This is the ball half of a walking robot's ankle, fixed to the leg and turning in the foot's socket. Measured from the ball's centre: greased plastic cups with a spherical seat of 16.15 mm surround it, and the socket's rim lies 12 mm up, with an opening of 10.3 mm radius. The leg must tilt 28 degrees any way without touching that rim. A post with an 8 mm bore, 15 mm deep, and a 13 mm nose seats 20.5 mm up; a 3 mm spring pin crosses it 9 mm higher. A 3 mm hardened pin, 30 mm long, lies across the ball, parallel to the spring pin, and stops the foot from twisting with 2 N m. Side force reaches 100 N. The surface must not rust or score the cups. The yearly need is two.

Tilt governs the neck. At 28 degrees a 7 mm neck just fills the opening at the rim: 12 tan 28° + 3.5 / cos 28° = 10.3 mm. It is strong enough, since 100 N at 16 mm bends it with 1.6 N m, or 48 MPa, in 42CrMo4 that yields at 900.

The whole stud is turned from tempered bar, shank and collar first, then ball and neck with a button tool. Five micrometres of nickel keep rust off the ball, which is 16 across and so runs free in its seat.

Above the neck a 45 degree cone widens to an 11 mm collar, whose top is the post's shoulder. Fillets of 1.5 ease both ends of the neck. The shank is 7.97 across and 14 long, 1 mm short of the bore's bottom.

Both cross holes are drilled in one jig, so they are parallel and the foot keeps its heading. The ball's is 3.02, for retaining compound.

The part in build123d (millimetres):

```python
"""Ball stud. Both cross holes lie along x."""

from math import sqrt
from build123d import *

LEAD_IN = 0.5
SLIP = 0.03                   # off the shaft of a sliding fit
BONDED = 0.02                 # in the reamed hole of a bought pin, for retaining compound
BALL_D = 16
BALL_FLAT_D = 6
NECK_D, NECK_TOP, NECK_FILLET = 7, 16, 1.5        # heights on the stud count from the ball's centre
STUD_COLLAR_D, STUD_SHOULDER, SHANK_D, SHANK_L = 11, 20.5, 8, 14
STUD_PIN_D = 3
STUD_PIN_UP = 9               # above the shoulder, not the ball's centre
KEY_PIN_D = 3


def rims(part, d, z, axis=Axis.Z):
    """The round edges of diameter d at z along the axis."""
    return part.edges().filter_by(GeomType.CIRCLE).filter_by(lambda e: abs(2 * e.radius - d) < 1e-3).filter_by_position(axis, z - 1e-3, z + 1e-3)


ball, neck, collar, shank = BALL_D / 2, NECK_D / 2, STUD_COLLAR_D / 2, (SHANK_D - SLIP) / 2
pole, root, top = -sqrt(ball**2 - (BALL_FLAT_D / 2) ** 2), sqrt(ball**2 - neck**2), STUD_SHOULDER + SHANK_L
with BuildPart() as stud:
    with BuildSketch(Plane.XZ) as section:
        with BuildLine():
            ThreePointArc((BALL_FLAT_D / 2, pole), (ball, 0), (neck, root))
            Polyline((neck, root), (neck, NECK_TOP), (collar, NECK_TOP + collar - neck), (collar, STUD_SHOULDER), (shank, STUD_SHOULDER),
                     (shank, top), (0, top), (0, pole), (BALL_FLAT_D / 2, pole))
        make_face()
        fillet(section.vertices().filter_by(lambda v: abs(v.X - neck) < 1e-6), NECK_FILLET)
    revolve(axis=Axis.Z)
    chamfer(rims(stud, 2 * shank, top), 2 * LEAD_IN)
    with Locations(Rot(0, 90, 0)):
        Hole((KEY_PIN_D + BONDED) / 2)
    with Locations(Pos(Z=STUD_SHOULDER + STUD_PIN_UP) * Rot(0, 90, 0)):
        Hole(STUD_PIN_D / 2)

result = stud.part
```
